This plate joins a rover's right wheel drive, as seen from the front, to its body, and two are needed a year. Measured from the axle, the drive enters with a 92 mm spigot 16 mm long and eight M6 screws evenly spaced on a 103 mm circle, the first 22.5° from the horizontal, and brings 1.84 kN at up to 216 mm outboard of the plate's outer face and up to 160 N m of torque. M5 screws tie the plate to the floor, 83 mm below the axle, at 90 and 28 mm ahead and 38, 100 and 304 mm behind; to the deck, 83 mm above, at the first four of these stations; to the front plate, 90 mm ahead, at heights of 0, ±28 and ±56 mm; and to the rear plate, 100 mm behind, at 0 and ±56 mm, while two 5 mm dowels stand 8 mm out of the floor's edge, 72 mm ahead and 80 mm behind, 152 ± 0.05 mm apart.

The overhung wheel bends the plate with 1.84 kN × 0.216 m = 397 N m. On eight screws at 51.5 mm radius this pulls the worst one with about 2 × 397 / (8 × 0.0515) = 1.9 kN, so the material belongs round the drive.

I mill the plate from 20 mm 6061-T6. Pockets from the inner face leave a 3 mm outer skin, a boss of 60 mm radius round the bore, a solid column above and below it, and a 14 mm rim at top and bottom. Behind the body only a 12 mm rail and a thin sloping web remain, to reach the last floor screw.

Two close round holes could bind on dowels whose spacing varies. The front dowel therefore gets a 5.02 mm hole and the rear one a slot of 8 × 5.04 mm, which allows 1.5 mm either way but still stops the plate from turning. Both are 10 mm deep, so the plate seats before the pins do.

The model, in build123d:

```python
"""Right side plate. x to the rear from the axle, the outer face on top. The floor's front dowel places it in a reamed hole, and the rear one clocks it in a slot."""

import math
from build123d import *

CLEAR = {3: 3.4, 4: 4.5, 5: 5.5, 6: 6.6, 8: 9}
COUNTERBORE = {4: 8, 5: 9.5, 6: 11}
LEAD_IN = 0.5
PILOT_D = 92
PILOT_LEAD = 0.8
FOOT_SCREW_R = 51.5
FOOT_SCREWS = 8
BODY_H, BODY_FRONT, SIDE_T = 178, -100, 20
BODY_REAR = 110
TRAY_END = 310
TRAY_WEB_H = 70
PLATE_T, END_T, SKIN, CORNER = 12, 10, 3, 7
FRONT_Y, REAR_Y, SIDE_PITCH, SIDE_SINK = BODY_FRONT + END_T, BODY_REAR - END_T, 28, 6
EDGE_SCREW_Y = (FRONT_Y, -28, 38, REAR_Y)
DOWEL_Y = (-72, 80)
DOWEL_OUT, DOWEL_END_ROOM, DOWEL_FREE, DOWEL_SLOT = 8, 2, 5.02, (8, 5.04)  # in the side plate
FLOOR_SCREW_Y = (*EDGE_SCREW_Y, TRAY_END - PLATE_T / 2)
EDGE_Z = (BODY_H - PLATE_T) / 2
SIDE_DOWEL_DEPTH = DOWEL_OUT + DOWEL_END_ROOM
FRONT_SCREW_Z, REAR_SCREW_Z = [k * SIDE_PITCH for k in (-2, -1, 0, 1, 2)], [k * SIDE_PITCH for k in (-2, 0, 2)]
SIDE_BAY, SIDE_RIM, SIDE_BOSS_R = (-80, 90), 14, 60
DOWN = (Align.CENTER, Align.CENTER, Align.MAX)


def polar(r, angle):
    return r * math.cos(math.radians(angle)), r * math.sin(math.radians(angle))


def circle_of(r, count, start=0):
    return [polar(r, start + k * 360 / count) for k in range(count)]


def at(points, z):
    return [(x, y, z) for x, y in points]


def bore(d, depth):
    Cylinder(d / 2, depth, align=DOWN, mode=Mode.SUBTRACT)


def bays(columns, rows, corner=CORNER):
    """Pockets with round corners, one for each span of x and span of y."""
    with BuildSketch() as sketch:
        for x0, x1 in columns:
            for y0, y1 in rows:
                with Locations(((x0 + x1) / 2, (y0 + y1) / 2)):
                    RectangleRounded(x1 - x0, y1 - y0, corner)
    return sketch.sketch


FOOT_HOLES = circle_of(FOOT_SCREW_R, FOOT_SCREWS, 180 / FOOT_SCREWS)
SIDE_HOLES = [(y, -EDGE_Z) for y in FLOOR_SCREW_Y] + [(y, EDGE_Z) for y in EDGE_SCREW_Y] + [(FRONT_Y, z) for z in FRONT_SCREW_Z] + [(REAR_Y, z) for z in REAR_SCREW_Z]
FRONT_DOWEL, REAR_DOWEL = [(y, -EDGE_Z) for y in DOWEL_Y]


def side_outline():
    low, web = -BODY_H / 2, TRAY_WEB_H - BODY_H / 2
    with BuildSketch() as sketch:
        Polygon((BODY_FRONT, low), (TRAY_END, low), (TRAY_END, low + PLATE_T), (BODY_REAR, web), (BODY_REAR, -low), (BODY_FRONT, -low), align=None)
        fillet(sketch.vertices().sort_by_distance((BODY_REAR, web))[0], CORNER)
    return sketch.sketch


def side_pockets():
    """Leaves a rim, a boss round the drive and ribs between them; behind the body, a rail along the floor and a thin web."""
    high, rail = BODY_H / 2 - SIDE_RIM, PLATE_T - BODY_H / 2
    with BuildSketch() as pockets:
        with Locations((SIDE_BOSS_R / 2, 0)):
            Rectangle(SIDE_BAY[1] - SIDE_BOSS_R / 2, 2 * high, align=(Align.MIN, Align.CENTER))
        with Locations((SIDE_BAY[0], 0)):
            Rectangle(-SIDE_BAY[0] - SIDE_BOSS_R / 2, 2 * high, align=(Align.MIN, Align.CENTER))
        Circle(SIDE_BOSS_R, mode=Mode.SUBTRACT)
        fillet(pockets.vertices(), CORNER)
        add(bays([(BODY_REAR, TRAY_END + 2 * CORNER)], [(rail, rail + TRAY_WEB_H + CORNER)]))
    return pockets.sketch


with BuildPart() as plate:
    extrude(side_outline(), amount=SIDE_T)
    extrude(side_pockets(), amount=SIDE_T - SKIN, mode=Mode.SUBTRACT)
    for points, d in (([(0, 0)], PILOT_D), (FOOT_HOLES, CLEAR[6]), (SIDE_HOLES, CLEAR[5])):
        with Locations(*at(points, SIDE_T)):
            bore(d, SIDE_T)
    with Locations(*at(SIDE_HOLES, SIDE_T)):
        bore(COUNTERBORE[5], SIDE_SINK)
    with Locations((0, 0, SIDE_T)):
        Cone(PILOT_D / 2, PILOT_D / 2 + PILOT_LEAD, PILOT_LEAD, align=DOWN, mode=Mode.SUBTRACT)
    with BuildSketch():
        with Locations(FRONT_DOWEL):
            Circle(DOWEL_FREE / 2)
        with Locations(REAR_DOWEL):
            SlotOverall(*DOWEL_SLOT)
    extrude(amount=SIDE_DOWEL_DEPTH, mode=Mode.SUBTRACT)
    chamfer(plate.edges(Select.LAST).group_by(Axis.Z)[0], LEAD_IN)

result = plate.part
```
